Inside the rear box of a robot's base, two circuit boards and a battery need a carrier. It must also close the opening into the hollow base. 1,500 a year.

Positions are (across from the middle, height above the floor), in mm; across is positive to the left as one faces the boards. The opening is 200 wide and runs from 22 to 120 high. M5 threads in the iron face lie at (±110, 72) and (±110, 104). The cover's gasket has its inner edge through (±116, 11), (±141, 38), (±140, 113), (±117, 114) and (±112, 157); stay inside it.

Board one is 120 × 66, centred at (−40, 94), with M3 holes at ±55, ±28 from its middle. Board two is 70 × 66 at (65, 94), holes at ±30, ±28. Both need 9 mm of air beneath, which puts them 12 mm off the iron face. The battery's clip takes an M6 screw at (68, 59).

Seven cables pass through in a row at height 40, from −85.5 to 29.5 across: three of 12 mm, one of 13 and three of 16, with 3 mm of rubber between neighbours.

A flat plate of DC01, 3 mm thick, does both jobs. It is cut by laser and zinc plated, with no bends.

It is 234 mm wide and 122 mm high. That overlaps the opening by 17 mm at the sides and top and 7 mm below, enough for a bead of sealant. The corners are cut back to stay inside the gasket.

The cables and the rubber between them take 97 + 18 = 115 mm, so the window is 122 mm wide. Its 24 mm height leaves 4 mm of rubber above and below the thickest cable. The window's top edge is 9 mm below the boards.

Eight 4.2 mm holes take pressed-in standoffs 12 mm long, of which 3 mm sit in the sheet and 9 mm hold the boards clear of it, and an 8.7 mm hole takes a clinch nut for the battery clip, because 3 mm of sheet is thin for an M6 thread. Four 5.5 mm holes take the M5 screws.

The model, in build123d:

```python
"""Board plate: x is across, y the height above the floor. The boards stand on the face z = 0; the face z = 3 lies on the iron."""

import math
from collections import namedtuple
from build123d import *

Flat = namedtuple("Flat", "way at size stock corner", defaults=(0,))  # a milled face or pocket: its middle, its two sides, the metal above it
Bore = namedtuple("Bore", "way at d depth cored fit sealed", defaults=(0, True, False))  # a round seat from its mouth; cored: its diameter as cast; sealed: an O-ring is pushed in
Holes = namedtuple("Holes", "way spots d depth kind head", defaults=("drill", None))  # kind: drill, ream, jig ream, tap, fine; head: (d, height) of the counterbore
Slot = namedtuple("Slot", "way at depth angle")  # for a dowel that only clocks, from its mouth; angle: of the line to the pilot or dowel that locates
Groove = namedtuple("Groove", "way level path")  # milled for a 2 mm O-ring; path: its middle line, a diameter or an outline


def ring(radius, angles, centre=(0, 0)):
    return [(centre[0] + radius * math.cos(math.radians(a)), centre[1] + radius * math.sin(math.radians(a))) for a in angles]


def four(u, v, centre=(0, 0)):
    return [(centre[0] + a * u, centre[1] + b * v) for a, b in ((-1, -1), (1, -1), (1, 1), (-1, 1))]


def rect(u0, u1, v0, v1, radius=0):
    return [(u0, v0, radius), (u1, v0, radius), (u1, v1, radius), (u0, v1, radius)]


def both_sides(points):
    """An outline from its right half."""
    return points + [(-u, *rest) for u, *rest in points[::-1]]


def inset(points, by):
    """An anticlockwise outline, moved inward."""
    out = []
    for before, (u, v, *radius), after in zip(points[-1:] + points[:-1], points, points[1:] + points[:1]):
        a, b = (Vector(u, v) - Vector(*before[:2])).normalized(), (Vector(*after[:2]) - Vector(u, v)).normalized()
        shift = (a + b) * (by / (1 + a.dot(b)))
        out.append((u - shift.Y, v + shift.X, sum(radius) and max(sum(radius) - by * math.copysign(1, a.cross(b).Z), 2)))
    return out


def about(centre, spots):
    return [(centre[0] + u, centre[1] + v) for u, v in spots]


def on(axis, level, spots):
    """Spots (y, z), (x, z) or (x, y) on the plane across that axis."""
    return [{"X": (level, u, v), "Y": (u, level, v), "Z": (u, v, level)}[axis] for u, v in spots]


LEAD_IN = 0.5
SEAL_LEAD, SEAL_ANGLE = 3.5, math.radians(20)  # the taper that leads an O-ring into a bore
SLIP = 0.04
DOWEL_SLOT = 8 + SLIP, 10  # width and length
ZERO_MARK = 3, 1  # a drilled dimple; two stand side by side when their axis is at 0
DRILL_POINT, MARK_POINT = 140, 118
GROOVE = (2.5, 1.6)
PITCH = {3: 0.5, 4: 0.7, 5: 0.8, 6: 1, 8: 1.25, 10: 1.5, 12: 1.75, 16: 2}
FINE_PITCH = {12: 1.5, 16: 1, 20: 1, 25: 1.5, 80: 2}
BOARD_PLATE_SCREWS = four(110, 16, (0, 88))
Plate = namedtuple("Plate", "thickness outline holes windows drilled", defaults=((), ()))  # outline: corners, or a diameter; holes: (d, spots)
SHEET = 3
BOARDS = {"Measurement board": ((-40, 94), 60, 33), "Brake board": ((65, 94), 35, 33)}  # middle, half sides
BOARD_HOLES = {name: four(wide - 5, high - 5) for name, (_, wide, high) in BOARDS.items()}
STANDOFFS = [spot for name, (middle, _, _) in BOARDS.items() for spot in about(middle, BOARD_HOLES[name])]
BATTERY_SCREW = (68, 59)
CLINCH_HOLE = 8.7
CABLE_ENTRY = rect(-91, 31, 28, 52, 8)
BOARD_PLATE = Plate(SHEET, both_sides([(108, 15, 4), (117, 40, 4), (117, 108, 4), (107, 137, 4)]), [(5.5, BOARD_PLATE_SCREWS), (4.2, STANDOFFS), (CLINCH_HOLE, [BATTERY_SCREW])], [CABLE_ENTRY])
WAYS = {"+X": Vector(1, 0, 0), "-X": Vector(-1, 0, 0), "+Y": Vector(0, 1, 0), "-Y": Vector(0, -1, 0), "+Z": Vector(0, 0, 1), "-Z": Vector(0, 0, -1)}


def facing(way, at=(0, 0, 0)):
    return Plane(at, x_dir=(0, 1, 0) if way[1] == "X" else (1, 0, 0), z_dir=WAYS[way])


def corners(points):
    """Each corner (u, v, radius) of a closed outline as (start, middle, end, radius); the radius is negative at a right turn."""
    out = []
    for before, (u, v, *radius), after in zip(points[-1:] + points[:-1], points, points[1:] + points[:1]):
        here = Vector(u, v)
        a, b = (Vector(*before[:2]) - here).normalized(), (Vector(*after[:2]) - here).normalized()
        r, half = sum(radius), math.radians(a.get_angle(b)) / 2
        spots = [here + a * (r / math.tan(half)), here + (a + b).normalized() * (r / math.sin(half) - r), here + b * (r / math.tan(half))] if r else [here] * 3
        out.append((*[(p.X, p.Y) for p in spots], math.copysign(r, b.cross(a).Z)))
    return out


def outline(points, axis="Z", level=0):
    """The face within a rounded outline, across an axis."""
    turns, edges = corners(points), []
    for (start, middle, end, radius), following in zip(turns, turns[1:] + turns[:1]):
        if radius:
            edges.append(Edge.make_three_point_arc(*on(axis, level, [start, middle, end])))
        edges.append(Edge.make_line(*on(axis, level, [end, following[0]])))
    return Face(Wire(edges))


def turned(profile, way="+Z", at=(0, 0, 0), mode=Mode.ADD):
    """Revolves a profile of (radius, height, corner radius)."""
    revolve(facing(way, at) * outline(profile, "Y"), Axis(at, WAYS[way]), mode=mode)


def post(d, start, end, way="+Z", at=(0, 0, 0), draft=0, mode=Mode.ADD):
    """A cylinder or a drafted boss, d across at its end."""
    turned([(0, start), (d / 2 + abs(end - start) * math.tan(math.radians(draft)), start), (d / 2, end), (0, end)], way, at, mode)


def prism(points, axis, start, end, mode=Mode.ADD):
    extrude(outline(points, axis, start), end - start, dir=WAYS["+" + axis], mode=mode)


def hole_profile(holes):
    """A thread is plain to its depth, with the tap drill's hole beyond; a reamed hole likewise."""
    r, pitch = holes.d / 2, {"tap": PITCH, "fine": FINE_PITCH}.get(holes.kind, {}).get(holes.d, 0)
    core, run_out = (r - pitch / 2, 2.5 * pitch) if pitch else (r - 0.1, 1) if holes.kind == "ream" else (r, 0)
    core = round(2 * core + 0.01, 1) / 2
    top = [(0, holes.head[1]), (holes.head[0] / 2, holes.head[1]), (holes.head[0] / 2, 0)] if holes.head else [(0, 0)]
    below = [(core, -holes.depth), (core, -holes.depth - run_out)] if run_out else []
    tip = MARK_POINT if holes.d == ZERO_MARK[0] else DRILL_POINT
    return [*top, (r, 0), (r, -holes.depth), *below, (0, -holes.depth - run_out - core / math.tan(math.radians(tip / 2)))]


def middle_line(groove, by=0):
    """The face within a groove's middle line, moved inward."""
    axis = groove.way[1]
    if isinstance(groove.path, list):
        return outline(inset(groove.path, by), axis, groove.level)
    return Face(Wire.make_circle(groove.path / 2 - by, facing(groove.way, *on(axis, groove.level, [(0, 0)]))))


def slot_plane(slot):
    """A slot's mouth, with x along it."""
    return Plane(slot.at, x_dir=on(slot.way[1], 0, ring(1, [slot.angle]))[0], z_dir=WAYS[slot.way])


def slot_room(slot):
    width, length = DOWEL_SLOT
    with BuildPart(mode=Mode.PRIVATE) as room:
        with BuildSketch(slot_plane(slot).offset(-LEAD_IN)) as section:
            SlotOverall(length, width)
        extrude(section.sketch, LEAD_IN - slot.depth)
        extrude(section.sketch, LEAD_IN, taper=-45)
    return room.part


def machine(cuts):
    """Mills, bores, drills and taps the part that is being built."""
    tools = {Bore: [], Holes: []}
    for cut in cuts:
        if isinstance(cut, Flat):
            floor = outline([(*spot, cut.corner) for spot in four(cut.size[0] / 2, cut.size[1] / 2)])
            add(facing(cut.way, cut.at) * Solid.extrude(floor, (0, 0, cut.stock)), mode=Mode.SUBTRACT, clean=False)
        elif isinstance(cut, Groove):
            outer, inner = (Solid.extrude(middle_line(cut, side * GROOVE[0] / 2), WAYS[cut.way] * -GROOVE[1]) for side in (-1, 1))
            add(outer - inner, mode=Mode.SUBTRACT, clean=False)
        elif isinstance(cut, Slot):
            add(slot_room(cut), mode=Mode.SUBTRACT, clean=False)
        elif isinstance(cut, Bore):
            r = cut.d / 2
            mouth = [(r + SEAL_LEAD * math.tan(SEAL_ANGLE), 0), (r, -SEAL_LEAD)] if cut.sealed else [(r + LEAD_IN, 0), (r, -LEAD_IN)] if cut.fit else [(r, 0)]
            tools[Bore].append(facing(cut.way, cut.at) * Solid.revolve(outline([(0, 0), *mouth, (r, -cut.depth), (0, -cut.depth)], "Y"), 360, Axis.Z))
        else:
            tools[Holes] += [facing(cut.way, spot) * Solid.revolve(outline(hole_profile(cut), "Y"), 360, Axis.Z) for spot in cut.spots]
    for some in filter(None, tools.values()):
        add(some, mode=Mode.SUBTRACT, clean=False)


def pierce(d, spots, start, end):
    add([Pos(*spot, min(start, end)) * Solid.make_cylinder(d / 2, abs(end - start)) for spot in spots], mode=Mode.SUBTRACT)


plate = BOARD_PLATE

with BuildPart() as part:
    if isinstance(plate.outline, list):
        prism(plate.outline, "Z", 0, plate.thickness)
    else:
        post(plate.outline, 0, plate.thickness)
    for d, spots in plate.holes:
        pierce(d, spots, 0, plate.thickness)
    for window in plate.windows:
        prism(window, "Z", 0, plate.thickness, Mode.SUBTRACT)
    machine(plate.drilled)

result = part.part
```
